Middle housing of a small centrifugal spray pump: it surrounds the impeller and leads the liquid out sideways. Datum: the pump's axis, heights from the inlet flange's face; mm.

- Sits between the flange's bosses at 12 and the rear can at 40.
- Impeller: 49 across, vanes from 17 to 39.2, 9,000 rpm, clockwise as seen from the can.
- Inlet spigot 24 across, up to height 16, with a 24 × 2 O-ring. Can spigot 56 across, reaching down to 36, with a 56 × 2 O-ring.
- Four M4 screws on a 76 circle, each in a 6 mm steel spacer tube that passes through.
- Outlet: a push-on hose coupling that needs a 17 mm round spigot, with a catch groove 14 to 17 from its end. Its end is 64 from the axis, offset by 20, at height 27.
- 17.5 l/min, up to 3 bar; pesticides and fertiliser.
- 4,000 a year.

Polypropylene stands the chemicals, and 30% glass keeps it stiff enough to hold its seals round, so I mould the housing in PP-GF30.

A true spiral would recover a little more pressure. I use a round chamber of 56.2 mm, 3.6 mm clear of the impeller, because it cores straight out of the mould. The outlet leaves it nearly at a tangent through a 13 mm bore, cored by one slide. At 17.5 l/min the liquid moves there at under 3 m/s.

Both O-rings sit in open steps, 27.2 and 59.2 mm across. The spigots squeeze the 2 mm cord to 1.6, so sealing doesn't depend on how hard the screws pull. The wall is most stressed beside the larger step, where it is about 2.2 mm: 0.3 × 29.6 / 2.2 = 4 MPa at 3 bar. It is thinner in the outlet's catch groove, about 1.65 mm, but the bore is small there: 0.3 × 6.35 / 1.65 = 1.2 MPa.

The screw lugs have 6.4 mm holes for the steel spacers, which take the clamping so that the plastic can't creep loose. The lugs repeat every 90°, so the outlet can point any of four ways.

The part in CadQuery (millimetres):

```python
"""Pump volute."""

import cadquery as cq

PUMP_SCREWS = [(38, 0), (0, 38), (-38, 0), (0, -38)]
VOLUTE_Z, VOLUTE_D, OUTLET_Y, OUTLET_Z, OUTLET_END = (12, 40), 64, 20, 27, 64
OUTLET_D, OUTLET_GROOVE = 17, (14, 17)  # from the outlet's end, for the coupling's collet

CHAMBER_D = 56.2
LIMITER_D = 6


def half_body(plane, height):
    """Half of the body, drafted away from the outlet's middle plane."""
    return (
        cq.Workplane(plane, origin=(0, 0, OUTLET_Z))
        .circle(VOLUTE_D / 2)
        .extrude(height, taper=1)
        .polarArray(32.5, 0, 360, 4)
        .rect(5, 4)
        .extrude(height, taper=1)
        .pushPoints(PUMP_SCREWS)
        .circle((LIMITER_D + 5) / 2)
        .extrude(height, taper=1)
    )


def limiter_holes(plane, z, depth):
    return (
        cq.Workplane(plane, origin=(0, 0, z))
        .pushPoints(PUMP_SCREWS)
        .circle((LIMITER_D + 0.4) / 2)
        .extrude(depth, taper=0.6)
    )


def make_pump_volute():
    z0, z1 = VOLUTE_Z
    r, (g0, g1) = OUTLET_D / 2, OUTLET_GROOVE
    outlet_end = (OUTLET_END, OUTLET_Y, OUTLET_Z)

    outlet = (
        cq.Workplane(cq.Plane(origin=outlet_end, xDir=(-1, 0, 0), normal=(0, 0, 1)))
        .polyline([
            (0, 0), (0, r - 0.5), (1, r), (g0, r), (g0, r - 0.5),
            (g1 - 1, r - 0.5), (g1, r), (OUTLET_END, r), (OUTLET_END, 0),
        ])
        .close()
        .revolve(360, (0, 0), (1, 0))
    )
    chamber = (
        cq.Workplane("XZ")
        .polyline([
            (0, z0), (13.6, z0), (13.6, z0 + 2.6), (12.1, z0 + 2.6), (12.1, z0 + 4),
            (CHAMBER_D / 2 - 0.3, z0 + 4), (CHAMBER_D / 2, z1 - 2.6),
            (29.6, z1 - 2.6), (29.6, z1), (0, z1),
        ])
        .close()
        .revolve(360, (0, 0), (0, 1))
    )
    bore = cq.Workplane("ZY", origin=outlet_end).circle(13 / 2).extrude(OUTLET_END - 2, taper=0.6)

    return (
        half_body("XY", z1 - OUTLET_Z)
        .union(half_body("YX", OUTLET_Z - z0))
        .union(outlet)
        .cut(chamber)
        .cut(bore)
        .cut(limiter_holes("XY", z0, OUTLET_Z - z0))
        .cut(limiter_holes("YX", z1, z1 - OUTLET_Z))
    )


result = make_pump_volute()
```
